A heated pressure gauge sits in a sheet steel box. This part closes the right-hand end, where the measuring pipe comes out. All positions are taken from the pipe's axis.

- The rest of the box is a U of 1.5 mm steel. Its inner faces lie 43.0 mm in front, 106.4 mm behind and 58.9 mm below; its bends have a 3 mm inside radius. The rim, which a gasket closes, is 40.6 mm above.
- A round plate, 57 mm across and 4 mm thick, bears on the inner face. It has three M4 threads equally spaced on a 45 mm circle, one of them straight in front.
- The plate carries a 12.7 mm tube. The tube is fed out from inside at a 25° tilt, up to 5 mm below the axis, then swung level.
- The pipe may push 200 N sideways, 46 mm outside the inner face.
- It stands indoors at 5 to 40 °C.
- We need 600 a year.

The wall has to pass a tilted tube and then hold it against 200 × 46 = 9.2 N·m. On a 45 mm screw circle that pulls the worst screw with about 9,200 / (1.5 × 22.5) = 273 N, which M4 carries easily.

A flat laser-cut blank of DC01 does this without tooling. It is 1.5 mm thick like the U, so the corner seams heat both sheets alike. The lower corners have the 3 mm radius of the U's bends and leave no gap to fill. The top edge is flush with the rim, so the gasket meets one level.

The window is 35 mm. At 25° the tube stands 12.7 / cos 25° = 14 mm high in it, which leaves enough for the 5 mm drop. The 57 mm plate still overlaps the sheet by 11 mm all round, and 9 mm washers on the screws stay 0.5 mm clear of the window's edge. The holes are 4.5 mm, so the plate can shift slightly before it is tightened. Powder coating follows welding.

The part in build123d (millimetres):

```python
"""Px wall."""

from math import cos, radians, sin
from build123d import *

CLEAR = {3: 3.4, 4: 4.5}  # clearance holes
BOX, BOX_H, SHEET, BOX_R = 152.4, 101, 1.5, 3
FLANGE_T = 2
WALL, INSIDE, FLOOR = BOX / 2, BOX / 2 - SHEET, FLANGE_T + SHEET
PORT_Y, PORT_Z = 44.5 - WALL, FLANGE_T + 60.4  # from the box's front and underside
WINDOW_D = 35
PORT_PCD = 45
PX_TURN = 0


def three(pcd, turn):
    return [(pcd / 2 * cos(radians(turn + a)), pcd / 2 * sin(radians(turn + a))) for a in (0, 120, 240)]


turn = PX_TURN

with BuildPart() as wall:
    with BuildSketch() as blank:
        with Locations((PORT_Y, FLOOR - PORT_Z)):
            Rectangle(2 * INSIDE, BOX_H - SHEET, align=(Align.CENTER, Align.MIN))
        fillet(blank.vertices().group_by(Axis.Y)[0], BOX_R)
        Circle(WINDOW_D / 2, mode=Mode.SUBTRACT)
        with Locations(three(PORT_PCD, turn)):
            Circle(CLEAR[4] / 2, mode=Mode.SUBTRACT)
    extrude(amount=SHEET)

result = wall.part
```
